A small wireless video unit stands on the deck of a tracked machine, on an adhesive pad. Rough driving could work it loose, so it needs a second hold that can be undone with a key.

- The unit weighs 260 g. Allow ten times its weight, 26 N, upward.
- Through its base runs a slot 25.4 mm wide, from side to side. In the slot is a ridge 18 mm wide whose top is 13.3 mm above the deck; the slot's roof is at 17 mm. Beside the ridge the slot's floor falls to 8.3 mm above the deck, 17 mm from the unit's middle and close to the sides of its base.
- The unit stands in the middle of the deck. Two M8 deck screws, 240 mm to each side of it, can be used; they have washers 30 mm across.
- The deck is 510 mm wide.
- Outdoors, hosed down. Hands and cables pass over it.
- 50 a year.

A thin steel strap does this with the two deck screws and no new holes. It is cut from DC01 strip, 25 × 0.8 mm, which fits the slot with 0.4 mm to spare and is soft enough to be threaded through and bent by hand. The strip comes with rounded edges, which suits passing hands and cables. Bare DC01 rusts outdoors, so the strap is painted black, and touched up where it is bent in place.

The middle is kinked up to 13 mm, so that it presses on the ridge by 0.3 mm. From there the strap drops to 8 mm at the sides of the unit's base and runs down to the deck on both sides. The kink also keeps the unit from sliding sideways.

Because the strap runs so flat, about 2.2°, a small lift makes a large pull: 13 N / sin 2.2° = 340 N a side. On the 12.8 mm² beside the screw hole that is 27 MPa.

The kink is the weak spot. It steps 5 mm out of the line of pull, and 340 N × 5 mm = 1700 N mm on a section of 25 × 0.8² / 6 = 2.67 mm³ would be 640 MPa, far above the yield of DC01, at most 280 MPa. So the kink opens before the pull grows that large. If the pad lets go, the unit can rise, by 13 mm at most; the strap is then straight, at about 6.9°, and holds it with 13 N / sin 6.9° = 110 N a side. A straight strap no longer keeps the unit from sliding sideways, so after that the kink must be bent down again.

Each end lies flat on the deck for 32 mm, with a 9 mm hole for the M8 screw. The strap ends flush with the deck's sides. The washers don't cover its corners there, and cut ends with sharp edges and square corners could cut a passing hand. So the four corners are rounded to 5 mm, and the cut edges are deburred and rounded by 0.3 mm, like the strip's own edges, before the strap is painted.

The part in CadQuery (millimetres):

```python
"""Radio strap."""

import cadquery as cq

SIDES = (1, -1)  # right, left
CLEAR = {3: 3.4, 4: 4.5, 5: 5.5, 6: 6.6, 8: 9, 10: 11, 12: 13.5}  # ISO 273 clearance holes
HULL_W = 510
SCREW_X = 240
STRAP_W, STRAP_T, STRAP_RISE, STRAP_TAB, STRAP_SADDLE, STRAP_BEND_R = 25, 0.8, 8, 17, 17, 2
STRAP_EDGE_R = 0.3  # the strip is sold with rounded edges; the cut ends are rounded to match
STRAP_CORNER_R = 5  # hands pass the cut ends
RIDGE_X = 9
RIDGE_Z = 13


def beside(points, distance):
    """The line that runs at a distance to the left of a line through points."""
    points = [cq.Vector(p) for p in points]
    lefts = [cq.Vector(0, 0, 1).cross(b - a).normalized() for a, b in zip(points, points[1:])]
    pairs = zip([lefts[0], *lefts], [*lefts, lefts[-1]])
    return [p + (a + b) * (distance / (1 + a.dot(b))) for p, (a, b) in zip(points, pairs)]


def corner(sketch, point):
    return sketch.reset().vertices(cq.selectors.NearestToPointSelector(point.toTuple()))


def bent(points, thickness, radius):
    """Section of a bent sheet: one face runs through points, the metal lies to its left."""
    near, far = [cq.Vector(p) for p in points], beside(points, thickness)
    outline = [(p.x, p.y) for p in [*near, *reversed(far), near[0]]]
    section = cq.Sketch().polygon(outline)
    for k in range(1, len(near) - 1):
        turns_left = (near[k] - near[k - 1]).cross(near[k + 1] - near[k]).z > 0
        inside, outside = (far[k], near[k]) if turns_left else (near[k], far[k])
        section = corner(section, inside).fillet(radius)
        section = corner(section, outside).fillet(radius + thickness)
    return section.reset()


STRAP_HALF = [(HULL_W / 2, 0), (SCREW_X - STRAP_TAB, 0), (STRAP_SADDLE, STRAP_RISE), (RIDGE_X, RIDGE_Z)]
STRAP_LINE = [(-u, v) for u, v in STRAP_HALF] + STRAP_HALF[::-1]

strap = (
    cq.Workplane("XZ", origin=(0, STRAP_W / 2, 0))
    .placeSketch(bent(STRAP_LINE, STRAP_T, STRAP_BEND_R))
    .extrude(STRAP_W)
    .edges("|Z")
    .fillet(STRAP_CORNER_R)
)
# From the long edges this rounding runs on round the corners and the cut ends
strap = strap.faces("|Y").edges("not |Z").fillet(STRAP_EDGE_R)
strap = (
    strap.copyWorkplane(cq.Workplane("XY", origin=(0, 0, STRAP_T)))
    .pushPoints([(i * SCREW_X, 0) for i in SIDES])
    .hole(CLEAR[8])
)

result = strap
```
